Please design the left cover of a bench instrument used with solvents. It must come off while the machine stands. 100 a year.

Datum: x inward from the outer side face, y rearward from the housing's front wall (1.5 thick), z up from the bench.

- Outline: the front panel's corner meets it at y -338 up to z 50, then leans back to y -312 at z 155. The low wall ends at z 155; behind y 0 the housing rises to a roof underside at z 448.5. The back panel's inner face is at y 138.8.
- Base plate underside z 6, with 4 mm pins standing 2 mm out of it at x 10, y -310 and -100.
- Housing wall: M3 studs pointing rearward, standing 6.5 mm out of its rear face, at x 11, z 285 and 430; their nuts go on from the rear.
- Back panel: M4 screws at x 10, z 40, 220, 400.
- Bottle tray wall at x 22: M3 screws at y -280 and -40, z 147.
- M4 earth stud at the rear, x 10, z 24.
- Stop button, 16 mm thread, y -270, z 115.

The cover carries little load but needs a stiff edge and hidden fastenings, so I bend it from 1.2 mm steel sheet and powder coat it. Laser cutting gives the outline and every hole without a die.

Flanges 18 mm wide run along the bottom, the rear and the housing's front edge. They stiffen the sheet and reach the pins, studs and screws. The low wall gets a 22 mm top with a 14 mm lip hanging from it, which takes the clinch nuts for the tray.

Screws from below would mean tipping the machine. Instead the bottom flange has two bayonet slots, 4.4 mm wide for the 4 mm pins. With the back off, the panel slides 7 mm rearward, then moves out at 45 degrees. The rear flange would block a nut driver on its way to the housing studs, so it has two notches 12 mm high in line with them. The holes for these studs are 4.5 mm, which leaves 0.75 mm all round for the errors of two bent sheets. An M3 nut's face may be only 4.6 mm across, so alone it would hardly bear on the flange. I therefore put a large M3 washer under each nut, 9 mm across and 0.8 mm thick, which passes the notch. Flange, washer and a 2.4 mm nut take 4.4 mm of the stud's 6.5 mm. The button's hole is 16.2 mm.

The part in CadQuery (millimetres):

```python
"""Left side panel.

The part's origin lies at x 0, y -360, z 4.8 of the brief. The sizes below count x from the middle of the machine,
where the brief's x is 300.
"""

import math
import cadquery as cq

RIGHT, LEFT, REAR, FRONT, UP, DOWN = (1, 0, 0), (-1, 0, 0), (0, 1, 0), (0, -1, 0), (0, 0, 1), (0, 0, -1)

CLEARANCE = {3: 3.4, 4: 4.5, 5: 5.5}
CLINCH = {3: (6.3, 1.5, 4.2), 4: (7.9, 2, 5.4)}  # body, its height, shank
HALF_WIDTH, FRONT_Y, BACK_Y, TOP_Z = 300, -360, 140, 450
LOW_WALL_Z, CREASE_Z, LEAN, CORNER_CUT = 155, 50, 14, 22
LEFT_LIP_X = CORNER_CUT - HALF_WIDTH
FRONT_LIP_Y = -310
PANEL = 1.2
HOOD_SHEET = 1.5
RETURN, LIP = 18, 14  # widths of the hidden flanges
SEAM = 0.3  # between two panels
SKIRT_Z = 6 - PANEL
SKIRT_PIN_D = 4
SIDE_SLIDE = 7
SKIRT_PINS = [(10 - HALF_WIDTH, y) for y in (-310, -100)]
LIP_SCREW_Z, SIDE_FLANGE_Z = 147, (215, 446)
HOOD_STUD_X, HOOD_STUD_Z = 289, (285, 430)
STOP_BUTTON = (-270, 115)
STOP_HOLE = 16.2
EARTH_STUD = (10 - HALF_WIDTH, 24)
BACK_SCREWS = [(10 - HALF_WIDTH, z) for z in (40, 220, 400)]
LIP_SCREWS = [(y, LIP_SCREW_Z) for y in (-280, -40)]


def lean_y(z):
    """Where the leaning front lies at a height."""
    return FRONT_Y + (z - CREASE_Z) * math.tan(math.radians(LEAN))


def flange(body, start, flat, along, span, length, relief=(0, 0)):
    """A square edge flange with an inside radius of one thickness.

    start lies on the outer corner, which runs along for span; the flat leaves it along flat.
    relief gives the widths of the notches beside its two ends.
    """
    t = PANEL
    corner = cq.Workplane(cq.Plane(origin=start, xDir=flat, normal=along))
    for offset, width, depth in ((0, span, 2 * t), (-relief[0], relief[0], 2.5 * t), (span, relief[1], 2.5 * t)):
        if width:
            body = body.cut(corner.workplane(offset=offset).box(depth, t, width, centered=False))
    outer, inner = [2 * t - r * math.sqrt(0.5) for r in (2 * t, t)]
    bent = (
        corner.moveTo(2 * t, 0)
        .threePointArc((outer, outer), (0, 2 * t))
        .lineTo(0, length)
        .lineTo(t, length)
        .lineTo(t, 2 * t)
        .threePointArc((inner, inner), (2 * t, t))
        .close()
        .extrude(span)
    )
    return body.union(bent)


x, gap = -HALF_WIDTH, 2.5 * PANEL  # gap: how far a flange stops short of the corner of a box
front, rear, top = FRONT_Y + CORNER_CUT, BACK_Y - PANEL, TOP_Z - HOOD_SHEET - SEAM
brow = lean_y(LOW_WALL_Z) + CORNER_CUT
ear = brow - CORNER_CUT + 2 * PANEL

panel = (
    cq.Workplane("YZ", origin=(x, 0, 0))
    .polyline([(front, SKIRT_Z), (rear, SKIRT_Z), (rear, top), (HOOD_SHEET, top), (HOOD_SHEET, LOW_WALL_Z),
               (brow, LOW_WALL_Z), (front, CREASE_Z)])
    .close()
    .extrude(PANEL)
)

# skirt, back and hood flanges
panel = flange(panel, (x, front + gap, SKIRT_Z), UP, REAR, rear - front - 2 * gap, RETURN, (gap, gap))
panel = flange(panel, (x, rear, SKIRT_Z + gap), FRONT, UP, top - SKIRT_Z - gap, RETURN, (gap, 0))
panel = flange(panel, (x, HOOD_SHEET, SIDE_FLANGE_Z[1]), REAR, DOWN, SIDE_FLANGE_Z[1] - SIDE_FLANGE_Z[0], RETURN,
               (gap, PANEL))

# ledge on the low wall, with its ear at the front, and the lip that hangs from it
panel = flange(panel, (x, -SEAM, LOW_WALL_Z), DOWN, FRONT, -SEAM - brow, CORNER_CUT, (HOOD_SHEET + SEAM, PANEL))
panel = panel.union(
    cq.Workplane("XY", origin=(0, 0, LOW_WALL_Z))
    .polyline([(x + 2 * PANEL, brow), (LEFT_LIP_X, ear), (LEFT_LIP_X, brow)])
    .close()
    .extrude(-PANEL)
)
panel = flange(panel, (LEFT_LIP_X, -SEAM, LOW_WALL_Z), LEFT, FRONT, -SEAM - (FRONT_LIP_Y + 1), LIP, (0, PANEL))

# bayonet slots: it comes off with the machine standing
slot = SKIRT_PIN_D + 0.4
for pin_x, pin_y in SKIRT_PINS:
    knee = cq.Workplane("XY", origin=(pin_x, pin_y - SIDE_SLIDE, SKIRT_Z))
    panel = panel.cut(knee.circle(slot / 2).extrude(PANEL))
    for turn, length in ((90, SIDE_SLIDE + slot), (-45, RETURN)):
        panel = panel.cut(
            knee.transformed(rotate=(0, 0, turn)).box(length, slot, PANEL, centered=(False, True, False))
        )

# back flange: clinch nuts, earth stud and notches for the nut driver
back = cq.Workplane("XZ", origin=(0, rear, 0))
panel = (
    panel.cut(back.pushPoints(BACK_SCREWS).circle(CLINCH[4][2] / 2).extrude(PANEL))
    .cut(back.pushPoints([EARTH_STUD]).circle(4 / 2).extrude(PANEL))
    .cut(back.pushPoints([(5 - HOOD_STUD_X, z) for z in HOOD_STUD_Z]).rect(20, 12).extrude(PANEL))
)

# clinch nuts in the lip
panel = panel.cut(
    cq.Workplane("YZ", origin=(LEFT_LIP_X, 0, 0))
    .pushPoints(LIP_SCREWS)
    .circle(CLINCH[3][2] / 2)
    .extrude(-PANEL)
)

# hood studs
panel = panel.cut(
    cq.Workplane("XZ", origin=(0, HOOD_SHEET, 0))
    .pushPoints([(-HOOD_STUD_X, z) for z in HOOD_STUD_Z])
    .circle(CLEARANCE[4] / 2)  # wide: a large washer goes under each M3 nut
    .extrude(-PANEL)
)

# stop button
panel = panel.cut(
    cq.Workplane("YZ", origin=(x, 0, 0)).pushPoints([STOP_BUTTON]).circle(STOP_HOLE / 2).extrude(PANEL)
)

result = panel.translate((HALF_WIDTH, -FRONT_Y, -SKIRT_Z))
```
